- Supports one end of a free-turning paper roller on a fixed rod.
- Datum: the end face of the roller tube.
- Tube: 25 mm outside, with a seat reamed to 22 mm, 18 mm deep.
- Rod: 12 mm plain aluminium, not lubricated.
- A steel bracket stands 4.5 mm outside the datum. The roller should float about 0.5 mm at each end and never rub its tube on the bracket.
- Speed: about 230 rpm with paper running at 0.3 m/s.
- Load: up to 200 N when the paper jams and the roller stands still; far less when running.
- Paper dust, no maintenance.
- Quantity: 800 a year.

Dry running on a soft aluminium rod with paper dust about points to a plastic, and I choose acetal. At 800 a year it is turned and drilled from bar, with no mould.

The body is 22.1 mm across for a 22 mm seat, so it presses in and stays. It is 16 mm long, short of the 18 mm seat, and its last millimetre is tapered as a lead. A flange 4 mm thick and 25 mm across covers the tube's end and leaves 0.5 mm to the bracket, so plastic meets the bracket and the tube's edge doesn't.

The bore is 12.3 mm, which gives 0.3 mm of play on the rod, a little less once the bush is pressed in. Over the full 20 mm length, 200 N is 200 / (12 x 20) = 0.8 MPa, which is light for acetal.

CAD program (OpenSCAD, mm):

```openscad
// Roller bush.

$fn = 96;

LIGHT_TUBE = 25;
ROD_D = 12;
ROLLER_FLANGE = 4;
ROLLER_BORE = ROD_D + 0.3;
ROLLER_SEAT = 22;

bore = ROLLER_BORE / 2;
seat = ROLLER_SEAT / 2 + 0.05;

// A round piece from its (radius, z) outline.
module turned(profile) {
    rotate_extrude() polygon(profile);
}

turned([
    [bore, -ROLLER_FLANGE],
    [LIGHT_TUBE / 2, -ROLLER_FLANGE],
    [LIGHT_TUBE / 2, 0],
    [seat, 0],
    [seat, 15],
    [seat - 0.5, 16],
    [bore, 16]
]);
```
